Each of the twelve stator teeth in our motor needs insulation under its coil, put on from both ends of the core. Design the piece for one end; 24 go into a motor, so 144,000 a year.

Take the core's end as z = 0, outward positive. The core is 42 mm long, give or take a sheet. The tooth is 11 mm wide and its straight part runs from 44 to 61 mm from the shaft axis. Paper 0.25 mm thick already lines the slots and stands 1.5 mm out of the core. The coil is 44 turns of 1.12 mm wire, wound in place by a needle that needs 3 mm between neighbouring coils. Its end turns are 7 mm deep. Other parts begin 14 mm beyond the core. The winding may reach 155 C and is dipped in varnish.

This is half a bobbin. At this number it is injection moulded, and PPS-GF40 stays stiff enough at 155 C.

A skirt 20.5 mm long slides over tooth and paper. Two of them leave 1 mm between their ends, so a core that is a sheet long or short still fits; the paper insulates there. The walls are 1 mm, to leave the slot to copper, with half a degree of draft.

The paper stands proud of the core, so the end can't sit flat. Two 1 mm ribs reach down between the papers and bear on the tooth. The end is 3 mm high with 1.5 mm radii, so the first turns don't bend sharply.

Cheeks rise 11 mm above the core and hold the 7 mm of end turns. They are 1.5 mm thick at the skirt's open end and, with draft on both faces, 0.95 mm at the top. The inner cheek is narrowed for the needle. Neighbouring teeth stand at 30 degrees to each other, so 3 mm taken off square to the tooth would leave a gap of 3 x cos 15° = 2.9 mm at the skirt's open end, 0.1 mm short of what the needle needs. So 3 / cos 15° = 3.11 mm comes off, which makes this cheek 20.66 mm wide at that end. The coil needs the same gap, so its designer is asked to make its outline 0.11 mm narrower than 3 mm taken off square would. At the yoke 1 mm between neighbours is enough.

CAD program (build123d, mm):

```python
"""Tooth insulator. Half a bobbin for the tooth on +x; z = 0 is the end of the core."""

import math
from build123d import *

SLOTS = 12
LAMINATION_T = 0.35  # with its coat of bonding varnish
LAMINATIONS = 120
STATOR_D = 140
TOOTH_W = 11
TOOTH_FROM = 44  # from the axis to the back of the shoe
TOOTH_TO = 61  # and to the yoke
LINER_T = 0.25  # aramid paper, unbroken round each slot
LINER_OUT = 1.5  # beyond each end of the core
INSULATOR_WALL = 1
INSULATOR_CHEEK = 1.5
INSULATOR_END = 3
INSULATOR_R = 1.5  # under the first turns
INSULATOR_RIBS = (7, 1)  # two ribs bear on the tooth's end, between the liners: pitch and width
INSULATOR_GAP = 1  # between the two halves, over the liner: the core's length may stray
INSULATOR_H = 11
INSULATOR_PLAY = 0.1
PLASTIC_DRAFT = 0.5
COIL_GAP = 3  # between neighbours in a slot, for the winding needle
CHEEK_GAP = 1  # between the insulators at the yoke
STACK_L = round(LAMINATIONS * LAMINATION_T, 2)


def tan(angle):
    return math.tan(math.radians(angle))


HALF_PITCH = 180 / SLOTS
SKIRT_L = (STACK_L - INSULATOR_GAP) / 2
PASSAGE_W = TOOTH_W + 2 * LINER_T + INSULATOR_PLAY
BARREL_W = PASSAGE_W + 2 * (INSULATOR_WALL + SKIRT_L * tan(PLASTIC_DRAFT))
CHEEKS = (TOOTH_FROM + LINER_T + INSULATOR_PLAY, TOOTH_TO - LINER_T - INSULATOR_PLAY)


def tooth_passage(length):
    """The room for tooth and liners in an insulator, wider toward the open end."""
    half, lean, high = PASSAGE_W / 2, tan(PLASTIC_DRAFT), LINER_OUT + 0.2
    outer, inner = ((INSULATOR_RIBS[0] + way * INSULATOR_RIBS[1]) / 2 for way in (1, -1))
    side = [(half + SKIRT_L * lean, -SKIRT_L), (half - high * lean, high), (outer + 0.1, high), (outer, 0), (inner, 0), (inner - 0.1, high)]
    with BuildPart() as passage:
        with BuildSketch(Plane.YZ.offset(sum(CHEEKS) / 2)):
            Polygon(*side, *[(-y, z) for y, z in side[::-1]], align=None)
        extrude(amount=length / 2, both=True)
    return passage.part


with BuildPart() as insulator:
    with BuildSketch(Plane.YZ.offset(sum(CHEEKS) / 2)) as barrel:
        half = BARREL_W / 2 - (SKIRT_L + INSULATOR_END) * tan(PLASTIC_DRAFT)
        Polygon((half, INSULATOR_END), (-half, INSULATOR_END), (-BARREL_W / 2, -SKIRT_L), (BARREL_W / 2, -SKIRT_L), align=None)
        fillet(barrel.vertices().group_by(Axis.Y)[-1], INSULATOR_R)
    extrude(amount=(CHEEKS[1] - CHEEKS[0] - INSULATOR_CHEEK) / 2, both=True)
    for x, align, gap in zip(CHEEKS, (Align.MIN, Align.MAX), (COIL_GAP, CHEEK_GAP)):
        with BuildSketch(Plane.XY.offset(-SKIRT_L)):
            with Locations((x, 0)):
                width = 2 * min(x, CHEEKS[1] - INSULATOR_CHEEK) * tan(HALF_PITCH) - gap / math.cos(math.radians(HALF_PITCH))  # the gap lies aslant to the tooth
                Rectangle(INSULATOR_CHEEK, width, align=(align, Align.CENTER))
        extrude(amount=SKIRT_L + INSULATOR_H, taper=PLASTIC_DRAFT)
    add(tooth_passage(STATOR_D), mode=Mode.SUBTRACT)

result = insulator.part
```
